Each of a camera tower's two uprights needs a corner piece that ties it to the foot plate. Build 500 a year.

Measure from the foot of the upright's outer face, on its centre line. The upright is aluminium, 40 mm wide here, with M5 threads at 26, 64 and 102 mm up. The foot plate runs 30 mm out from that face and 62 mm to either side, and has M6 threads 19 mm out, 35 mm to either side. The upright's end rests on the plate.

When the robot is pushed until it tips sideways, the upright brings 48 N m to the joint, across the face. When it is pushed from the front or rear, the upright lifts with about 700 N. The joint must not give, because cameras hang 1.5 m above it. Indoors.

The sideways moment rules: 48 N m over screws 70 mm apart is about 700 N at one of them. An L in 4 mm S235, laser cut with one bend, takes it.

The upright leg lies flat on the upright, so the moment acts in the plane of the sheet, where it is stiff. It is 104 mm wide up to 22 mm and then tapers to the upright's 40 mm at its top, 118 mm up. The three M5 screws spread over 76 mm, so the end ones carry about 630 N each in shear.

The sole is 29 mm long, inside the plate's 30. It is the softest part: 700 N at 17 mm from the leg's middle bends half its width, 52 x 4 mm, to about 85 MPa, well below yield.

Holes are 5.5 and 6.6 mm, which lets the upright be set square before tightening. Zinc plating keeps bare steel off the aluminium.

CAD program (CadQuery, mm):

```python
"""Gusset. Its origin is at the foot of the upright's outer face."""

import cadquery as cq

CLEAR = {2.2: 2.4, 3: 3.4, 4: 4.5, 5: 5.5, 6: 6.6, 8: 9}  # ISO 273 clearance holes
BEND_R = {2: 2.5, 3: 4, 4: 5, 5: 6}  # inside radius by sheet thickness
UPRIGHT = (20, 40)
GUSSET_T, GUSSET_H, GUSSET_W, GUSSET_TOE, GUSSET_SCREWS, GUSSET_BOLTS = 4, 118, 104, 29, (26, 64, 102), (19, 35)


def bent(plane, height, toe, t):
    """The section of a bent sheet, an L with its outer corner at the origin."""
    outer = BEND_R[t] + t
    return (
        cq.Workplane(plane)
        .moveTo(t, height)
        .lineTo(0, height)
        .lineTo(0, outer)
        .tangentArcPoint((outer, 0), relative=False)
        .lineTo(toe, 0)
        .lineTo(toe, t)
        .lineTo(outer, t)
        .tangentArcPoint((t, outer), relative=False)
        .close()
    )


half = [(GUSSET_W / 2, 0), (GUSSET_W / 2, 22), (UPRIGHT[1] / 2, GUSSET_H)]
outline = (
    cq.Workplane("YZ")
    .polyline(half + [(-y, z) for y, z in reversed(half)])
    .close()
    .extrude(GUSSET_TOE, both=True)
)
screws = (
    cq.Workplane("YZ")
    .pushPoints([(0, z) for z in GUSSET_SCREWS])
    .circle(CLEAR[5] / 2)
    .extrude(GUSSET_T)
)
bolts = (
    cq.Workplane("XY")
    .pushPoints([(GUSSET_BOLTS[0], k * GUSSET_BOLTS[1]) for k in (1, -1)])
    .circle(CLEAR[6] / 2)
    .extrude(GUSSET_T)
)

gusset = (
    bent("XZ", GUSSET_H, GUSSET_TOE, GUSSET_T)
    .extrude(GUSSET_W / 2, both=True)
    .intersect(outline)
    .cut(screws)
    .cut(bolts)
)

result = gusset
```
